We want the fork that tips a robot's hand up and down and carries the small servo that rolls it. Measure from the wrist axis and the middle of the arm.

The wrist servo's horn, 24 mm across, faces the fork at 23.5 mm on the near side, with two tapping screws on a 16.7 mm circle. The screw that holds the horn on its spline sits in the middle; it has a head 5 mm across and is put in through the fork. On the far side sits a flanged bearing, 8 mm in diameter, with its 9.5 mm flange outermost and the flange's inner face at 25 mm.

The roll servo points forward. The seats of its lugs must lie 46.5 mm ahead of the wrist axis. Its case is 29 x 13 mm and reaches 19.5 mm behind them, with lug holes 36 mm apart for M3 screws, centred on the arm. A flat lead leaves the case at its far end, behind the lugs, through a boot 3.6 mm wide.

The wrist servo stalls at 0.94 N m and the roll servo at 0.34. Keep it light. 2,000 a year.

Three faces are wanted, two legs and a web, so a C of bent strip fits: 5052 sheet, 24 mm wide, with two bends, anodised black. At 0.94 N m the driven leg twists the web's end. Across the lug hole, with 20.6 mm of metal, 3T/bt² is 61 MPa in 1.5 mm, so thicker sheet would only add weight.

The legs stand 47 mm apart inside and 50 mm outside, which puts the far leg's outer face under the bearing's flange. That leg's seat is reamed to 7.99 mm after anodising, for a light press, and has a 0.3 mm lead-in. The near leg has an 8 mm bore and 2.3 mm holes.

The web has a window of 29.4 x 13.4 mm, 0.2 mm clear of the roll servo all round. One lug hole is round. At the lead's end the hole is a 4 mm slot open to the window, so that lead and boot can pass when the servo is put in from the front.

CAD program (OpenSCAD, mm):

```openscad
/* Roll bracket. The wrist's C bracket; the roll servo stands through its web. The y axis is the wrist axis and points to the far side; z points ahead. */

$fn = 96;

SHEET = 1.5;
PATTERN_BORE = 8;
PATTERN_HOLE = 2.3;
PATTERN_PCD = 16.7;
STRIP = 24;  // width of the strip
M3_HOLE = 3.4;
MICRO_LENGTH = 29;
MICRO_WIDTH = 13;
MICRO_PITCH = 36;
WRIST_WIDTH = 50;
WRIST_LENGTH = 46.5;
WINDOW_PLAY = 0.2;
LEAD_SLOT = 4;  // the roll servo's lead passes the web in the slot
BEARING_SEAT = 7.99;
SEAT_LEAD_IN = 0.3;
WRIST_INSIDE = WRIST_WIDTH / 2 - SHEET;
eps = 0.01;


module hole_pattern(hole) {
    circle(d = PATTERN_BORE);
    for (a = [0 : 90 : 270])
        rotate(a) translate([PATTERN_PCD / 2, 0]) circle(d = hole);
}


// A block from bottom to top with its two upper corners rounded.
module bend_outline(half, bottom, top, radius) {
    hull() {
        translate([-half, bottom]) square([2 * half, 1]);
        for (side = [-1, 1])
            translate([side * (half - radius), top - radius]) circle(radius);
    }
}


module bent_section(half, length, sheet) {
    difference() {
        bend_outline(half, -STRIP, length, 2 * sheet);
        bend_outline(half - sheet, -STRIP - 1, length - sheet, sheet);
    }
}


// A bent strip with round ends and the hole pattern about the y axis.
module c_bracket(half, length, sheet) {
    intersection() {
        rotate([90, 0, 90])
            linear_extrude(STRIP + 2, center = true)
                bent_section(half, length, sheet);
        rotate([90, 0, 0])
            linear_extrude(2 * half + 2, center = true)
                difference() {
                    union() {
                        circle(d = STRIP);
                        translate([-STRIP / 2, 0]) square([STRIP, length + 1]);
                    }
                    hole_pattern(PATTERN_HOLE);
                }
    }
}


module rounded_rectangle(width, length, radius) {
    hull()
        for (x = [-1, 1], y = [-1, 1])
            translate([x * (width / 2 - radius), y * (length / 2 - radius)])
                circle(radius);
}


module web_openings() {
    rounded_rectangle(MICRO_WIDTH + 2 * WINDOW_PLAY, MICRO_LENGTH + 2 * WINDOW_PLAY, 0.8);
    translate([0, -MICRO_PITCH / 2]) circle(d = M3_HOLE);
    // at the lead's end the lug hole is open to the window
    hull()
        for (y = [0, MICRO_PITCH / 2])
            translate([0, y]) circle(d = LEAD_SLOT);
}


difference() {
    union() {
        c_bracket(WRIST_WIDTH / 2, WRIST_LENGTH, SHEET);
        // the bearing's seat
        translate([0, WRIST_INSIDE, 0]) rotate([-90, 0, 0])
            cylinder(h = SHEET, r = PATTERN_BORE / 2 + 1);
    }
    translate([0, WRIST_INSIDE - 1, 0]) rotate([-90, 0, 0])
        cylinder(h = SHEET + 2, d = BEARING_SEAT);
    translate([0, WRIST_WIDTH / 2 - SEAT_LEAD_IN, 0]) rotate([-90, 0, 0])
        cylinder(h = SEAT_LEAD_IN + eps, r1 = BEARING_SEAT / 2, r2 = BEARING_SEAT / 2 + SEAT_LEAD_IN + eps);
    translate([0, 0, WRIST_LENGTH - SHEET - 1])
        linear_extrude(SHEET + 2) web_openings();
}
```
